- Job: close the dust bin of a floor robot, and serve as the handle by which the owner lifts the bin out. The owner also wants to see how full it is.
- Datum: centre of the bin, z = 0 at its rim. The rim measures 122 x 54, with walls of 1.8 and a foam ring 1.5 thick on top.
- In the middle of each short end the bin has a ledge 13 wide and 0.8 proud, whose underside is at z = -7.
- A filter, 86 long and 8 thick, stands along the rear at y = -19.5, its top at z = -3. It must not rise.
- The robot's own cover is at z = 4. At each end the well leaves 2.9 mm beyond the bin over a width of 19, down to z = -10.8.
- Load: bin and dust weigh 0.3 kg; allow 10 N for a jerk.
- Opened often, over years. 400,000 a year.

Seeing the dust and flexing often both point to clear polycarbonate, injection moulded. The plate is 2 mm thick, from z = 1 to 3. That squeezes the 1.5 foam to 1 and stays 1 mm under the robot's cover.

A latch 8 mm wide hangs at each end and hooks under the ledge. It bends out by about 0.7 over 8.4 mm. Clamped along its root, it would strain by 1.5 x 1.3 x 0.7 / 71 = 1.9%, which polycarbonate takes repeatedly. A slot in the plate above each hook lets the mould form it without a slide.

But that slot, 12.6 long, also parts the latch from the plate. The latch hangs from a strip 1.3 wide and 2 thick, held only at its ends. A latch 12 wide would leave 0.3 of the strip free on each side. Latch and strip together would give 0.038 + 0.018 mm per newton, so opening would take 0.7 / 0.056 = 12.5 N. Each end of the strip would be twisted by 12.5 x 9.4 / 2 = 59 Nmm: 59 / (0.23 x 2 x 1.3 x 1.3) = about 76 MPa of shear, twice the 36 or so at which polycarbonate yields. The latches would crack there with use. So latch and hook are only 8 wide, and the slot's corners are rounded by 0.4. With 2.3 of strip free on each side, opening takes 0.7 / (0.057 + 0.137) = 3.6 N, and the shear is about 22 MPa.

With so little height there is no room for a raised handle. Two finger wells, 7.7 deep, leave a grip 14 mm wide between them.

A frame under the plate drops into the bin with 0.2 of room and centres the lid. A rib 60 mm long reaches down to the filter's top and holds it in place.

The model, in build123d:

```python
"""Bin lid. A latch at each end holds it on its seal, and carries the bin when it is lifted by the grip.

Drawn where it sits in the robot: the bin's centre is at x = 0, y = -31, and its rim at z = 76."""

import math
from build123d import *

DRAFT, SHORT_DRAFT, SHORT_WALL = 0.6, 1, 30  # walls under 30 high take the larger draft
SIDES = (-1, 1)  # left, right
BIN_X = 61
BIN_Y0 = -58
BIN_Y1 = -4
BIN_TOP = 76
FILTER_Z0 = 34
FILTER_Z1 = 70
FILTER_T = 8
FILTER_FRAME = 3
LATCH_W = 8
SLOT_L = 12.6  # leaves 2.3 of strip free on each side of the latch, to twist as it opens
LATCH_Z = 69
BIN_LID_Z = 77
SQUEEZED = 1.4


def rect(x0, x1, y0, y1, r=0):
    with BuildSketch() as s, Locations(((x0 + x1) / 2, (y0 + y1) / 2)):
        RectangleRounded(abs(x1 - x0), abs(y1 - y0), r) if r else Rectangle(abs(x1 - x0), abs(y1 - y0))
    return s.sketch


def panel(w, h, at=(0, 0), r=0):
    return rect(at[0] - w / 2, at[0] + w / 2, at[1] - h / 2, at[1] + h / 2, r)


def outline(corners, r=0, grow=0):
    """A polygon; r rounds every corner, and a corner (x, y, r) has a radius of its own."""
    with BuildSketch() as s:
        Polygon(*[c[:2] for c in corners], align=None)
        if grow:
            offset(amount=grow, kind=Kind.INTERSECTION)
        for c in corners:
            if radius := c[2] if len(c) > 2 else r:
                fillet(s.vertices().sort_by_distance(c[:2])[0], radius)
    return s.sketch


def usual_draft(height):
    return SHORT_DRAFT if abs(height) < SHORT_WALL else DRAFT


def prisms(sketch, z0, z1, draft=None, on=Plane.XY):
    """The sketch at z0, drawn toward z1 and narrowing by the draft."""
    solids, draft = [], usual_draft(z1 - z0) if draft is None else draft
    for face in sketch.faces():
        solid = Solid.extrude(face, (0, 0, z1 - z0))
        if draft:
            walls = [f for f in solid.faces() if abs(f.normal_at().Z) < 0.01]
            solid = solid.draft(walls, Plane.XY if z1 > z0 else -Plane.XY, draft)
        solids.append(solid.moved(on.offset(z0).location))
    return solids


def pad(sketch, z0, z1, draft=None, on=Plane.XY, mode=Mode.ADD):
    add(prisms(sketch, z0, z1, draft, on), mode=mode)


def plate(sketch, z0, z1, on=Plane.XY):
    pad(sketch, z0, z1, 0, on)


def pocket(sketch, z0, z1, draft=None, on=Plane.XY):
    pad(sketch, z0, z1, draft, on, Mode.SUBTRACT)


def bin_plan(grow=0):
    return rect(-BIN_X - grow, BIN_X + grow, BIN_Y0 - grow, BIN_Y1 + grow, 3 + grow)


BIN_MIDDLE = (BIN_Y0 + BIN_Y1) / 2
FILTER_Z = (FILTER_Z0 + FILTER_Z1) / 2
BIN_WALL, LEAN = 1.8, math.tan(math.radians(DRAFT))
FILTER_Y = BIN_Y0 + BIN_WALL + (BIN_TOP - FILTER_Z) * LEAN + SQUEEZED


def latch_windows():
    return Sketch() + [panel(1, SLOT_L, (s * (BIN_X + 0.5), BIN_MIDDLE), 0.4) for s in SIDES]


z = BIN_LID_Z
with BuildPart() as lid:
    plate(bin_plan() + panel(2 * BIN_X + 4.6, SLOT_L + 5.4, (0, BIN_MIDDLE), 1) - latch_windows(), z, z + 2)
    plate(bin_plan(-BIN_WALL - 0.2) - rect(-BIN_X + 3.4, BIN_X - 3.4, BIN_Y0 + 3.4, BIN_Y1 - 3.4, 1), z - 3, z)
    pad(panel(60, 1.4, (0, FILTER_Y + FILTER_T / 2)), z, FILTER_Z1 + FILTER_FRAME)  # holds the filter down
    for s in SIDES:
        hook = [(1, z), (2.3, z), (1.9, LATCH_Z - 3), (1.1, LATCH_Z - 3), (0.1, LATCH_Z - 0.8), (0.1, LATCH_Z), (0.87, LATCH_Z)]
        latch = prisms(outline([(s * (BIN_X + dx), h) for dx, h in hook]), -BIN_Y1, -BIN_Y0, 0, Plane.XZ)[0]
        add(latch & prisms(panel(2 * BIN_X + 10, LATCH_W, (0, BIN_MIDDLE)), z, LATCH_Z - 4)[0])
        at = (s * 17, BIN_MIDDLE + 5)  # finger wells either side of the grip
        pad(panel(23.6, 25.6, at, 7.8), z, z - 7.5, 3)
        pocket(panel(20, 22, at, 6), z + 2, z - 5.7, 3)

result = lid.part
```
